In a robot joint, the motor shaft's front bearing takes the gear's thrust, some 220 N either way, and this part must hold its outer ring and keep the gear's grease out of the motor. Counting forward from the bearing's front face, the 42 mm outer ring stands 0.15 mm proud of the floor of a 60 mm recess in the motor barrel, with four M3 threads on a 51 mm circle; a hardened sleeve, 35 mm across, turns inside at up to 2400 rpm, and the gear's wave generator turns from 6 mm onward. The production is 1200 pieces a year.

With only 6 mm before the turning wave generator, clamping and sealing have to share one ring. I make it 5 mm thick, which leaves 1 mm free.

Its front holds a standard 35 × 42 × 4 lip seal in a 42 mm bore. Behind the seal, a lip 1 mm thick narrows to 38 mm: it stops the seal, and its rear face presses on the bearing's outer ring alone. Because the bearing stands 0.15 mm proud, the screws load the bearing before the cap can touch the recess floor.

The outside, 59.96 mm, fits the recess, so the seal runs centred on the sleeve. Four countersunk M3 screws keep their heads out of the wave generator's way. They share 220 N, or 55 N each, which is little for an M3. The load is light, so 6061 turned from tube is enough.

CAD program (build123d, mm):

```python
"""Large bearing cap. Here z runs rearward from the joint's output face: the cap's front is at z = 85, and the bearing's front face at z = 90."""

import math
from functools import cache
from build123d import *

class Sizes:
    """A list of named sizes."""

    def __init__(self, **sizes):
        vars(self).update(sizes)


FIT = 0.02
FLAT_PLAY = 0.06
LEAD_IN = 0.4
PITCH = {2: 0.4, 2.5: 0.45, 3: 0.5, 4: 0.7, 5: 0.8, 6: 1, 8: 1.25}
CLEARANCE = {2: 2.4, 2.5: 2.9, 3: 3.4, 4: 4.5, 5: 5.5, 6: 6.6, 8: 9}
SINK_RUN_OUT = 2.6  # how far a countersink runs on above its head
SCREW_LENGTHS = (4, 5, 6, 8, 10, 12, 16, 20, 25, 30, 35, 40, 45, 50)
FLANGE_GRIP = 34.5
BOARD_T = 1.6
SENSOR_BOARD_D = 50
SENSOR_BOARD_PCD = 31
BRACKET_T = 1.5
BRACKET_LIFT = 10
DECK_T = 2.5
BOARD_LIFT = 3.5
HOLDER_PILOT = 1.5
HEAD_L = 15
HEAD_T = 3
HEAD_SCREWS = 11
HEAD_GAP = 0.5


def circle(pcd, angles, z, way=1, start=0):
    """Places on a pitch circle, each with its z out of the face; angles may be a count."""
    if isinstance(angles, int):
        angles = [start + 360 * k / angles for k in range(angles)]
    return [Rot(0, 0, a) * Pos(pcd / 2, 0, z) * Rot(0 if way > 0 else 180, 0, 0) for a in angles]


def radial(r, angle, z):
    """A place on a round wall, with its z outward."""
    return Rot(0, 0, angle) * Pos(r, 0, z) * Rot(0, 90, 0)


def holes(places, d, depth, kind="drill", through=False, sink=0, run_out=SINK_RUN_OUT):
    """Like holes: drilled, reamed, tapped or flat-bottomed; sink is a countersink's diameter."""
    return Sizes(places=places, d=d, depth=depth, kind=kind, through=through, sink=sink, run_out=run_out)


def bolts(places, d, grip, style="Cap", thread=None, length=None):
    """Tapped holes with the screws that clamp grip onto them; thread is the length of a thread that runs right through."""
    length = length or next(n for n in SCREW_LENGTHS if n >= grip + 1.5 * d)
    made = holes(places, d, thread or math.ceil(length - grip + 1.5 * PITCH[d]), "tap", bool(thread))
    made.grip, made.screw, made.heads = grip, (style, d, length), [at * Pos(0, 0, grip) for at in places]
    return made


def passing(screws, skip=0, depth=None, run_out=SINK_RUN_OUT):
    """Clearance holes for those screws, from skip under their heads."""
    return holes([at * Pos(0, 0, -skip) for at in screws.heads], CLEARANCE[screws.d], depth or screws.grip - skip, through=True,
                 sink=2.24 * screws.d if screws.screw[0] == "Countersunk" else 0, run_out=run_out)


def hole_body(h):
    """The room of one hole: countersink, bore, and the tap drill's run-out under a blind thread."""
    r, deep = h.d / 2, h.depth + 0.01 * h.through
    mouth = [(h.sink / 2 + h.run_out, h.run_out), (r, r - h.sink / 2)] if h.sink else [(r, 0.01)]
    if h.kind == "tap" and not h.through:
        core, floor = r - PITCH[h.d] / 2, deep + 3 * PITCH[h.d]
        corners = [*mouth, (r, -deep), (core, -deep), (core, -floor), (0, -floor), (0, mouth[0][1])]
    else:
        corners = [*mouth, (r, -deep), (0, -deep), (0, mouth[0][1])]
    with BuildPart() as hole:
        revolve(half_section(corners), Axis.Z)
    return hole.part


def drill(*sets):
    """Cuts sets of holes into the part being built."""
    add([at * body for h, body in zip(sets, map(hole_body, sets)) for at in h.places], mode=Mode.SUBTRACT)


class Round(float):
    """The radius with which a square corner of an outline is rounded."""


def chamfered(corners):
    """An outline of (r, z) corners; a third number cuts that corner back."""
    points = []
    for before, corner, after in zip([corners[-1], *corners], corners, [*corners[1:], corners[0]]):
        for other in (before, after) if len(corner) > 2 else ():
            share = corner[2] / math.dist(corner[:2], other[:2])
            points.append((corner[0] + (other[0] - corner[0]) * share, corner[1] + (other[1] - corner[1]) * share))
        if len(corner) == 2:
            points.append(corner)
    return points


def half_section(corners):
    """The sketch that a turned piece is revolved from."""
    with BuildSketch(Plane.XZ) as section:
        Polygon(*chamfered([corner[:2] if isinstance(corner[-1], Round) else corner for corner in corners]), align=None)
        for *corner, size in corners:
            if isinstance(size, Round):
                fillet(section.vertices().sort_by_distance(tuple(corner))[0], size)
    return section.sketch


CLAMP_SCREWS = 16
CUP_SCREWS, SPLINE_SCREWS = 8, 16  # the gear maker's bolt circles
GAUGE_L = 3
DOWEL_GRIP = 6
WINDOW_CORNER = 3.2
WINDOW_LEDGE = 0.3
CAP_T = 5
SEAL_W = 4
NOSE_L = 6


def module(**sizes):
    """A module's catalogue sizes, and from them its stations along z and its screws."""
    m = Sizes(**sizes)
    m.rim_end = m.sensor_t - 2
    m.ring_end = m.sensor_t + 0.5 + m.web
    m.clamp_h = m.roller[2] / 2  # half the bearing's width, as its maker asks
    m.roller_z = m.ring_end + 0.5 + m.clamp_h
    m.roller_end = m.roller_z + m.roller[2]
    m.cup_z = m.roller_end + m.clamp_h - 2.5
    m.spline_z = m.cup_z + m.cup_length
    m.spline_end = m.spline_z + m.spline_t
    m.nose_z = m.spline_z - NOSE_L
    m.nut_z = m.nose_z - 0.5 - m.tube_seal[2]
    m.barrel_z, m.web_z, m.cap_z = m.spline_end - 3, m.spline_end + 0.6 * m.screw + 0.2, m.spline_end + 1
    m.bulkhead_z = m.spline_end + m.bulkhead_t
    m.front_bearing_z = m.cap_z + CAP_T
    m.stator_z = m.front_bearing_z + m.ball[2]
    m.stator_end = m.stator_z + m.stack + 2 * m.end_turn
    m.rotor_z = m.stator_z + m.end_turn - 0.5
    m.rear_bearing_z, m.barrel_end, m.brake_z = m.stator_end - 2, m.stator_end + 4, m.stator_end + 7.5
    m.seat_z, m.seat_end = m.barrel_end - 2.5, m.brake_z + HOLDER_PILOT
    m.encoder_z = m.brake_z + m.brake_t + 1
    m.track_z = m.encoder_z + 6
    m.holder_z = m.track_z + HEAD_GAP + HEAD_T
    m.board_z = m.holder_z + DECK_T + BOARD_LIFT
    m.bracket_z = m.board_z + BOARD_T + BRACKET_LIFT
    m.tube_d, m.cap_d, m.nose_d = m.tube_bearing[0], m.ball[1] + 18, m.ball[0] - 3
    m.shaft_end_d, m.flats, m.rotor_bore, m.sleeve_d = m.ball[0] - 0.5, m.ball[0] - 2, m.ball[0] + 3, m.ball[0] + 5
    m.plate_r, m.mouth, m.seat_pcd = m.hub_d / 2 + 3, max(m.sensor_d, m.body_d) + 1, (m.stator_d + m.barrel_d) / 2
    m.pad_r = min(m.body_d / 2 + 1, m.mouth / 2 - 0.1)
    m.spoke_root = math.sqrt((m.plate_r + WINDOW_LEDGE + WINDOW_CORNER) ** 2 - (m.spoke_w / 2 + WINDOW_CORNER) ** 2)  # where a spoke's flat flank begins
    m.foil_r, m.leaf_y = math.ceil(max(m.spoke_root + GAUGE_L, SENSOR_BOARD_D / 2) + 4), (m.spoke_w + m.slit_w) / 4
    m.tracks = (m.tube_d / 2 + 6.5, m.tube_d / 2 + 15)  # radii of the output's and the motor's magnetic tracks

    m.outer_clamp = bolts(circle((m.roller[1] + m.body_d) / 2, CLAMP_SCREWS, m.roller_z, -1), m.clamp_screw, m.clamp_t, "Button")
    m.inner_clamp = bolts(circle((m.roller[0] + m.hub_d + 1) / 2, CLAMP_SCREWS, m.roller_end), m.clamp_screw, m.clamp_t, "Button")
    m.cup_screws = bolts(circle(m.cup_pcd, CUP_SCREWS, m.cup_z), m.cup_screw, 4)
    m.spline_screws = bolts(circle(m.spline_pcd, SPLINE_SCREWS, m.spline_z), m.screw, m.spline_t, "Button")
    spots = circle(m.body_pcd, m.count + 2, m.barrel_z)
    m.barrel_screws = bolts(spots[::m.count // 2 + 1], m.body_screw, m.bulkhead_z - m.barrel_z)
    m.housing_screws = bolts([at for k, at in enumerate(spots) if k % (m.count // 2 + 1)], m.body_screw, m.bulkhead_z + m.bulkhead_t - m.barrel_z)
    m.pin = Rot(0, 0, -180 / len(spots)) * spots[m.count // 4]  # one dowel through gear housing, barrel and bulkhead, halfway between two screws
    m.pin_l = DOWEL_GRIP + m.housing_screws.grip - 1
    m.cap_screws = bolts(circle((m.ball[1] + m.cap_d) / 2, 4, m.front_bearing_z, -1, 45), 3, CAP_T, "Countersunk", thread=m.ball[2] - 1)
    m.seat_screws = bolts(circle(m.seat_pcd, 4, m.barrel_end, 1, 15), m.seat_screw, m.seat_end - m.barrel_end)
    m.tongue_screws = bolts(circle(m.seat_pcd, 2, m.seat_end), m.seat_screw, BRACKET_T, thread=m.seat_end - m.barrel_end)
    m.brake_screws = bolts(circle(m.brake_d - 7, 3, m.brake_z, 1, 90), 3, 7, thread=m.brake_z - m.seat_z)
    m.holder_screws = bolts(circle((m.brake_d + 1 + m.holder_d) / 2, 4, m.brake_z, 1, 61), 3, m.holder_z + DECK_T - m.brake_z, "Countersunk", thread=m.brake_z - m.seat_z)
    m.bosses = holes(circle(m.board_pcd, 4, m.board_z, 1, 45), 3, 7, "tap")
    m.heads = [Rot(0, 0, a) * Pos(r - 2.5 + HEAD_L / 2, 0, m.holder_z) for r, a in zip(m.tracks, (270, 90))]
    m.head_screws = bolts([at * Pos(0, side * HEAD_SCREWS / 2) for at in m.heads for side in (-1, 1)], 2, DECK_T, "Countersunk", thread=HEAD_T, length=5)
    m.motor_set, m.output_set = radial(m.flats / 2 - FLAT_PLAY, 90, m.encoder_z + 1.5), radial(m.tube_d / 2, 170, m.track_z + 1.4)  # the tips of the encoder rings' set screws
    m.board_screws = bolts(circle(SENSOR_BOARD_PCD, 2, 0, -1, 90), 2.5, BOARD_T)
    m.lead_hole = radial(m.barrel_d / 2, 180, m.stator_end - m.end_turn / 2)
    m.dowel = circle(m.output_pcd, [45], 0, -1)
    if m.tool:
        m.output_screws = bolts(circle(m.output_pcd, [a + b for a in (0, 90, 180, 270) for b in (-15, 15)], m.rim_end, -1), 4, m.rim_end + FLANGE_GRIP, thread=m.ring_end - m.rim_end, length=45)
        m.rim_screws = bolts(circle(m.output_pcd, 2, m.rim_end, -1, 135), 3, m.rim_end - 3.2, thread=m.ring_end - m.rim_end)
    else:
        m.output_screws = bolts(circle(m.output_pcd, 12, 0), m.screw, m.ring_end)
        m.rim_screws = bolts(circle(m.output_pcd, 2, m.rim_end, 1, 135), m.screw, m.ring_end - m.rim_end, thread=m.rim_end, length=max(n for n in SCREW_LENGTHS if n < m.ring_end))
    return m


LARGE = module(name="Large", tool=False, size=32, ratio=120, rated=280, peak=346, motor_nm=3.6, kt=0.2, brake_nm=4, screw=5, count=12,
               sensor_d=144, sensor_t=10, output_pcd=135, pilot_d=125, window_r=52, spoke_w=24, slit_w=4, hub_d=54, hub_lift=15, web=7.5, web_r=4, roller=(70, 100, 13), clamp_d=122, clamp_t=4, clamp_screw=4,
               cup_d=82, cup_bore=26, cup_pcd=40, cup_screw=8, cup_length=28, spline_d=110, spline_pcd=100, spline_t=14, body_d=126, body_pcd=118, body_screw=4, pin_d=5, bulkhead_t=7,
               ball=(30, 42, 7), nut_flats=32, stator_d=94, rotor_d=62, stack=27, end_turn=5, barrel_d=108, seat_screw=3, brake_d=71, brake_t=17,
               tube_bearing=(20, 27, 4), tube_seal=(20, 28, 4), holder_d=86, deck_d=88, board_d=96, board_bore=22, board_pcd=80, gap_pad=(-33, 12, 36))


def bearing_cap_profile(m):
    seat, r, end = m.ball[1] / 2, m.cap_d / 2 - FIT, m.front_bearing_z
    return [(seat, m.cap_z, 0.3), (r, m.cap_z), (r, end, LEAD_IN), (seat - 2, end), (seat - 2, m.cap_z + SEAL_W), (seat, m.cap_z + SEAL_W)]


@cache
def make_bearing_cap(m):
    """Clamps the outer ring of the front bearing, which takes the wave generator's thrust both ways, and holds the shaft seal."""
    with BuildPart() as cap:
        revolve(half_section(bearing_cap_profile(m)), Axis.Z)
        drill(passing(m.cap_screws))
    return cap.part


result = make_bearing_cap(LARGE)
```
